A plumber squeezes these pliers with wet, oily or gloved hands, and each steel handle needs a comfortable covering that stays put. Datum: centre of the handle's collar, Y toward the jaws, X toward the outer side.

- Handle: 8.6 mm thick and 12.6 mm wide at the collar, 10 mm wide at Y −82. There it bends 9.5° inward, and it ends in a blunt point at Y −125. Sides slope 6° from mid-thickness; edges are rounded 2.5 mm. Both handles are alike.
- Cover at least 110 mm from the collar down, with no steel bare at the end.
- Below their collars, the bare handles come within 14.6 mm of each other with the jaws parallel; 10 mm must remain for fingers.
- Squeeze: 350 N, centred at Y −78.
- No electrical insulation is asked for.
- Quantity: 60,000 a year, two per tool.

Finger room caps the covering: 14.6 − 10 leaves 4.6 mm for two walls, so 2.3 mm each at most. I use 1.3 mm on the sides, which keeps 12 mm free, and 1.5 mm on the flat faces, for 11.6 mm overall thickness.

The material is a soft, oil-resistant thermoplastic elastomer (TPE), moulded straight onto the primed handle. The bond holds it against twisting, and the bend in the handle helps to resist a straight pull. Because both handles are alike, one shape of impression serves all 60,000.

The outside follows the steel's taper and bend, so the wall stays even. It has the same 6° slope to its parting, and its 3.8 mm edge radius follows the rounded steel beneath. At the collar the lip is rounded 0.6 mm so that no sharp rim meets the hand. The far end is closed over the point, which brings the length to 126 mm.

CAD program (FreeCAD, mm):

```python
"""Grip."""

import math

import FreeCAD as App
import Part
from FreeCAD import Vector

THICK = 9  # the steel above the collar, once ground
DRAFT, EDGE_R = 6, 2
STOCK = 0.4  # left by coining on the faces that are ground
HANDLE_T, HANDLE_R = 8.6, 2.5  # as forged under the grip
HANDLE_ROOT, HANDLE_W = 6, 12.8
KNEE, KNEE_W, KNEE_R, KNEE_ANGLE = 82, 10, 150, 9.5
TAIL, TAIL_W, TAIL_R = 39.5, 8.8, 7
POINT, POINT_R = 5.5, 3
RUN_OUT = 0.5  # the ground sides end this far above the collar
GRIP_WALL, LIP_R = 1.3, 0.6
GRIP_T, GRIP_R = 11.6, 3.8


def placed(frame, corners):
    """Corners (x, y, radius) of a frame, in the piece's coordinates."""
    points = [(frame.multVec(Vector(x, y, 0)), r) for x, y, r in corners]
    return [(p.x, p.y, r) for p, r in points]


def handle_corners(root_r):
    """Down the inner side, round the point and up the outer side."""
    z_axis = Vector(0, 0, 1)
    knee = App.Placement(Vector(0, -KNEE, 0), App.Rotation(z_axis, -KNEE_ANGLE / 2))
    tail = App.Placement(Vector(0, -KNEE, 0), App.Rotation(z_axis, -KNEE_ANGLE))
    tail = tail * App.Placement(Vector(0, -TAIL, 0), App.Rotation())
    return [
        (-HANDLE_W / 2, HANDLE_ROOT, root_r),
        *placed(knee, [(-KNEE_W / 2, 0, KNEE_R)]),
        *placed(tail, [(-TAIL_W / 2, 0, TAIL_R), (0, -POINT, POINT_R), (TAIL_W / 2, 0, TAIL_R)]),
        *placed(knee, [(KNEE_W / 2, 0, KNEE_R)]),
        (HANDLE_W / 2, HANDLE_ROOT, root_r),
    ]


HANDLE_OUTLINE = handle_corners(HANDLE_R + 1)


def outline(corners, grow=0):
    """A closed wire with rounded corners, offset outwards by grow."""
    points = [Vector(x, y, 0) for x, y, _ in corners]
    arcs = []
    for i, (_, _, r) in enumerate(corners):
        before = (points[i] - points[i - 1]).normalize()
        after = (points[(i + 1) % len(points)] - points[i]).normalize()
        turn = math.copysign(1, before.cross(after).z)
        # outward normals of the two sides, and the one halfway
        n1 = Vector(before.y, -before.x, 0)
        n2 = Vector(after.y, -after.x, 0)
        middle = (n1 + n2).normalize()
        centre = points[i] - middle * (turn * r / middle.dot(n1))
        arcs.append([centre + n * (turn * r + grow) for n in (n1, middle, n2)])

    edges = []
    last = arcs[-1][2]
    for start, mid, end in arcs:
        edges.append(Part.LineSegment(last, start).toShape())
        edges.append(Part.Arc(start, mid, end).toShape())
        last = end
    return Part.Wire(edges)


def drafted(corners, thick, radius, grow=0):
    """The upper half of a flat body, with draft from the parting and rounded edges."""
    height = thick / 2
    parting = outline(corners, grow)
    top = outline(corners, grow - height * math.tan(math.radians(DRAFT)))
    body = Part.makeLoft([parting, top.translated(Vector(0, 0, height))], True, True)
    top_face = max(body.Faces, key=lambda f: f.CenterOfMass.z)
    return body.makeFillet(radius, top_face.Edges)


def forged(corners):
    """A half with stock on its side; the stock runs out where the grip begins."""
    end = RUN_OUT - THICK / 2
    profile = Part.makePolygon([
        Vector(-50, end, 0),
        Vector(-50, end + 20, -20),
        Vector(-50, end + 20, 20),
        Vector(-50, end, 0),
    ])
    run_out = Part.Face(profile).extrude(Vector(100, 0, 0))
    stock = drafted(corners, THICK + 2 * STOCK, EDGE_R).common(run_out)
    return drafted(corners, HANDLE_T, HANDLE_R).fuse(stock).removeSplitter()


def grip_outside():
    above = Part.makeBox(100, 50, 50, Vector(-50, 0, -25))
    body = drafted(HANDLE_OUTLINE, GRIP_T, GRIP_R, GRIP_WALL).cut(above)
    mouth = max(body.Faces, key=lambda f: f.CenterOfMass.y)
    lip = [e for e in mouth.Edges if e.CenterOfMass.z > 0.001]
    return body.makeFillet(LIP_R, lip)


half = grip_outside().cut(forged(HANDLE_OUTLINE))
grip = half.fuse(half.mirror(Vector(0, 0, 0), Vector(0, 0, 1))).removeSplitter()

result = grip
Part.show(result)
```
